Please design the rack that turns the cross shaft in a circuit breaker's racking drive. It rides on a sliding steel plate, 3 thick.

Take the plate's top face and the pinion's axis as datum, with the plate at its front stop. The pinion has module 2, 18 teeth, 20 degree pressure angle and 20 mm width. Its axis lies 23.9 above the plate. From there the plate travels 98.9 rearward. At the front stop one of the pinion's teeth points 7.2 degrees rearward of straight up.

The plate can carry you from 130 in front of the axis, where a screw nut stands, to 32 behind it. Two stud heads leave 28 of width. A lead screw passes 10.9 above the plate, as far as 26 in front of the axis.

Turning is slow and by hand, a few times a year. A short circuit, however, puts 6.1 kN along the rack while it stands still, and the rack must not shift on the plate. The mesh is greased. 3,000 a year.

The 6.1 kN settles this part. With teeth 20 wide, a module of 2 and a form factor of 0.48, the root sees 6,100 / (20 x 2 x 0.48) = 320 MPa. C45 carries that, and I harden the teeth by induction against wear. The blank is sawn from flat bar and milled. A form cutter then mills the teeth gap by gap, since a hob would also cut into the feet.

The pitch line must lie 18 below the pinion's axis, 5.9 above the plate. That makes the rack 7.9 high, 3 under the lead screw. The toothed length is 125.5: the travel of 98.9 plus at least 12 at each end.

Both ends drop to feet 18 long and 5 high, so the screw heads stay outside the pinion's tip circle. Each foot has a hole for a 6 mm dowel and one for an M4 screw. The dowels take the thrust, 6,100 / (2 x 28.3) = 108 MPa in shear, and the screws only hold the rack down. The dowel holes are reamed together with the plate.

CAD program (CadQuery, mm):

```python
"""Rack. It lies on the push plate at z = 0; y runs rearward, and the pinion's axis lies at y = 218. At each end a dowel takes the thrust and a screw holds it down."""

from math import atan2, degrees, pi, radians, tan
import cadquery as cq

DOWEL_FIT = 0.02  # a hole is reamed so much under its dowel
CLEAR = {3: 3.4, 4: 4.5, 5: 5.5, 6: 6.6, 8: 9, 10: 11}
BASE_T = 3
SECTOR_AT, CROSS_AT = (235, 165), (218, 30)
MODULE = 2
PINION_TEETH = 18
PLATE_Z = BASE_T + 0.1
PLATE_T = 3
PLATE_TOP = PLATE_Z + PLATE_T
RACK_Y, RACK_SCREWS, RACK_DOWELS, PLATE_DOWEL = (88.5, 250), [(0, 101.5), (0, 245)], [(0, 93.5), (0, 236.5)], (6, 12)
RACK_W = 20
RACK_FOOT = (18, 5)


def bearing(p, q):
    return degrees(atan2(q[1] - p[1], q[0] - p[0])) % 360


PINION_R = MODULE * PINION_TEETH / 2

MESH = bearing(SECTOR_AT, CROSS_AT)
PINION_PHASE = MESH - 180  # a tooth of the pinion points this way, in degrees from rearward toward up: at the pivot of a toothed sector above it
RACK_LINE = CROSS_AT[1] - PINION_R - PLATE_TOP
RACK_GAPS = [CROSS_AT[0] + radians((PINION_PHASE - 270) % (360 / PINION_TEETH)) * PINION_R + pi * MODULE * k for k in range(-18, 2)]

line, pitch, lean, half = RACK_LINE, pi * MODULE, tan(radians(20)), RACK_W / 2
low, high = pitch / 4 + 0.05 - 1.25 * MODULE * lean, pitch / 4 + 0.05 + 1.5 * MODULE * lean

piece = (
    cq.Workplane("XY")
    .box(RACK_W, RACK_Y[1] - RACK_Y[0], line + MODULE, centered=(True, False, False))
    .translate((0, RACK_Y[0], 0))
)

gap = (
    cq.Workplane("YZ")
    .polyline([
        (-low, line - 1.25 * MODULE),
        (low, line - 1.25 * MODULE),
        (high, line + 1.5 * MODULE),
        (-high, line + 1.5 * MODULE),
    ])
    .close()
    .extrude(half, both=True)
)
for y in RACK_GAPS:
    piece = piece.cut(gap.translate((0, y, 0)))

piece = (
    piece
    .copyWorkplane(cq.Workplane("XY", origin=(0, 0, RACK_FOOT[1])))
    .pushPoints([(0, y) for y in RACK_Y])
    .rect(RACK_W, 2 * RACK_FOOT[0])
    .cutBlind(line + MODULE - RACK_FOOT[1])
    .copyWorkplane(cq.Workplane("XY"))
    .pushPoints(RACK_SCREWS)
    .circle(CLEAR[4] / 2)
    .cutBlind(RACK_FOOT[1])
    .copyWorkplane(cq.Workplane("XY"))
    .pushPoints(RACK_DOWELS)
    .circle((PLATE_DOWEL[0] - DOWEL_FIT) / 2)
    .cutBlind(RACK_FOOT[1])
)

result = piece
```
